Rain, and now and then a metre of water, must be kept off a valve actuator's switches, while a dial above them stays readable. From the joint face, on the dial's axis, the housing below has an opening 136 mm across its arched sides and 143 mm across its cut corners, inside an outline 153 mm wide, with M6 threads at (±58, ±58); switches and wires fill the opening up to 40 mm, and the 40 mm dial turns at 59 to 60 mm with its screw reaching 62.2 mm. A 50 mm window lies at 66 mm under a 68 mm round bezel, held by four M3 screws on a 60 mm circle at 45° to the sides; rubber cord of 2 mm seals the joint and a 42 x 2.5 O-ring the window, and 3,000 covers are needed a year.

The cover is a deep box with a thick flange, which suits a gravity die. A356 is cast with draft, milled on its joint and window faces, and powder coated.

Walls and roof are about 3.5 mm thick. The joint's groove follows the opening 4.2 mm outside it, so it passes inside the screws. At 1.5 mm deep it squeezes the 2 mm cord by 25%. The window's groove, 1.85 mm deep, squeezes its ring by 26%.

A 38 mm hole shows the dial and leaves a 6 mm ledge under the window, which holds the O-ring's groove. Below it the roof is hollowed to 62 mm across, so the dial turns freely. The M3 holes are blind and end in bosses, so water can't follow the screws.

Flutes in the corners let the M6 screws drop straight onto their seats, with a guard rib on each side. The roof lies inside a raised rim, and notches in the rim let rain run off.

The part in build123d (millimetres):

```python
"""Top cover."""

from math import cos, radians, sin, tan
from build123d import *

STOCK, DRAFT = 1, 1.5
SEAL_DEEP = 1.5
SEAL_WIDE = 2.7
M6_CLEAR = 6.6
DIAGONALS = (45, 135, 225, 315)
TRAY = (76.5, 64, 8)
WALL = (71.5, 59.5, 0)
COVER_SCREW = 58
COVER_FLANGE, COVER_SEAT, COVER_ROOF, COVER_H, BEZEL_Z = 7.5, 10.5, 62, 64.5, 66
BEZEL_R = 34
BEZEL_SCREW = 30
ROOF_HOLE = 38
WINDOW_SEAL_R = 22.5
WINDOW_DEEP = 1.85
WINDOW_WIDE = 3.3


def polar(r, angle):
    return r * cos(radians(angle)), r * sin(radians(angle))


def square(half):
    return [(half, half), (-half, half), (-half, -half), (half, -half)]


def turned(profile, plane=Plane.XY, mode=Mode.ADD):
    """Revolves (r, z) points about the plane's z. A third number is the radius of the arc to that point, + clockwise."""
    with BuildSketch(Plane.XZ) as section:
        with BuildLine():
            for a, b in zip(profile, [*profile[1:], profile[0][:2]]):
                RadiusArc(a[:2], b[:2], b[2]) if len(b) > 2 else Line(a[:2], b)
        make_face()
    add(plane.location * Solid.revolve(section.sketch.face(), 360, Axis.Z), mode=mode)


def drilled(plane, places, d, depth, tap=0, tapped=0, mode=Mode.SUBTRACT):
    """Holes into the face that lies on the plane, ending in the drill's point."""
    thread = [(tap / 2, 0), (tap / 2, -tapped), (d / 2, -tapped)] if tap else [(d / 2, 0)]
    for x, y in places:
        turned([(0, 0), *thread, (d / 2, -depth), (0, -depth - 0.18 * d)], plane.shift_origin(plane.from_local_coords((x, y))), mode)


def rod(d, start, end):
    return [(0, start), (d / 2, start), (d / 2, end), (0, end)]


def tube(bore, d, start, end):
    return [(bore / 2, start), (d / 2, start), (d / 2, end), (bore / 2, end)]


def drafted(d, start, end):
    """The radius that draft leaves at the end of a pin."""
    return d / 2 - abs(end - start) * tan(radians(DRAFT))


def pin(d, start, end):
    """A core pin or boss, d across at its start, with draft."""
    return [(0, start), (d / 2, start), (drafted(d, start, end), end), (0, end)]


def shaft(profile, plane=Plane.XY, mode=Mode.ADD):
    turned([(0, profile[0][1]), *profile, (0, profile[-1][1])], plane, mode)


def bulged(side, corner, radius, grow=0):
    """A square with arched sides."""
    with BuildSketch() as sketch:
        with BuildLine():
            for k in range(4):
                ThreePointArc(square(corner)[k - 1], polar(side, 90 * k), square(corner)[k])
        make_face()
        if radius:
            fillet(sketch.vertices(), radius)
        if grow:
            offset(amount=grow)
    return sketch.sketch


def bowl(grow=0):
    """The opening of the switch chamber, which the cover's seal follows"""
    with BuildSketch() as sketch:
        add(bulged(68, 56.5, 0))
        Rectangle(143, 143, rotation=45, mode=Mode.INTERSECT)
        fillet(sketch.vertices(), 12)
        if grow:
            offset(amount=grow)
    return sketch.sketch


def cover_room():
    with BuildPart() as part:
        with BuildSketch(Plane.XY.offset(-STOCK)):
            add(bowl())
        extrude(amount=COVER_ROOF - 3.5 + STOCK, taper=DRAFT)
        fillet(part.edges().group_by(Axis.Z)[-1], 3)
        turned(pin(2 * BEZEL_R - 6, COVER_ROOF - 4, BEZEL_Z - 4))
        with BuildSketch(Plane.XY.offset(BEZEL_Z - 4)):  # bosses under the bezel's screws
            with PolarLocations(BEZEL_SCREW, 4, 45):
                Circle(4.5)
        extrude(amount=-7, taper=4, mode=Mode.SUBTRACT)
    return part.part


def cover_casting():
    with BuildPart() as part:
        with BuildSketch(Plane.XY.offset(COVER_FLANGE)) as wall:
            add(bulged(*WALL))
            with PolarLocations(84.5, 4, 45):  # flutes above the screws
                Circle(10, mode=Mode.SUBTRACT)
            fillet(wall.vertices(), 7)
        extrude(amount=COVER_H - COVER_FLANGE, taper=DRAFT)
        fillet(part.edges().group_by(Axis.Z)[-1], 4.5)
        with BuildSketch(Plane.XY.offset(COVER_H)):  # the roof lies inside a rim
            add(bowl(-4.5))
        extrude(amount=COVER_ROOF - COVER_H, taper=25, mode=Mode.SUBTRACT)
        with BuildSketch(Plane.YZ):  # drain notches
            with Locations((0, COVER_ROOF + 6.2)):
                Circle(6)
        extrude(amount=TRAY[0], both=True, mode=Mode.SUBTRACT)
        with BuildPart() as flange:
            with BuildSketch(Plane.XY.offset(-STOCK)):
                add(bulged(*TRAY))
            extrude(amount=COVER_FLANGE + STOCK, taper=2)
            fillet(flange.edges().group_by(Axis.Z)[-1], 1.5)
        fillet(part.faces().filter_by_position(Axis.Z, COVER_FLANGE - 0.1, COVER_FLANGE + 0.1)[0].inner_wires()[0].edges(), 2)
        with BuildPart(mode=Mode.PRIVATE) as corner:  # a screw's seat between two guard ribs
            with BuildSketch(Plane.XY.offset(COVER_FLANGE - 2)):
                with GridLocations(0, 15.4, 1, 2):
                    RectangleRounded(11.5, 4.2, 1.5)
            extrude(amount=10.5, taper=2.5)
            fillet(corner.edges().group_by(Axis.Z)[-1], 0.8)
            turned(pin(15, COVER_FLANGE - 2, COVER_SEAT), Plane.XY.shift_origin((0.8, 0, 0)))
        with PolarLocations(79.5, 4, 45):
            add(corner.part)
        shaft([(BEZEL_R + 2, COVER_ROOF), (BEZEL_R + 0.4, COVER_ROOF + 1.5, 1.6), (BEZEL_R + 0.25, BEZEL_Z + STOCK)])
        add(cover_room(), mode=Mode.SUBTRACT)
        turned(pin(ROOF_HOLE, BEZEL_Z + STOCK, BEZEL_Z - 4), mode=Mode.SUBTRACT)
    return part.part


COVER_SEAL = 4.2

cut = Mode.SUBTRACT
with BuildPart() as part:
    add(cover_casting())
    turned(rod(180, -STOCK, 0), mode=cut)
    turned(rod(80, BEZEL_Z, BEZEL_Z + STOCK), mode=cut)
    with BuildSketch():
        add(bowl(COVER_SEAL + SEAL_WIDE / 2))
        add(bowl(COVER_SEAL - SEAL_WIDE / 2), mode=cut)
    extrude(amount=SEAL_DEEP, mode=cut)
    turned(tube(2 * WINDOW_SEAL_R - WINDOW_WIDE, 2 * WINDOW_SEAL_R + WINDOW_WIDE, BEZEL_Z - WINDOW_DEEP, BEZEL_Z), mode=cut)
    drilled(Plane.XY.offset(COVER_SEAT), square(COVER_SCREW), M6_CLEAR, 12)
    drilled(Plane.XY.offset(BEZEL_Z), [polar(BEZEL_SCREW, a) for a in DIAGONALS], 2.5, 8.5, 3, 7)

result = part.part
```
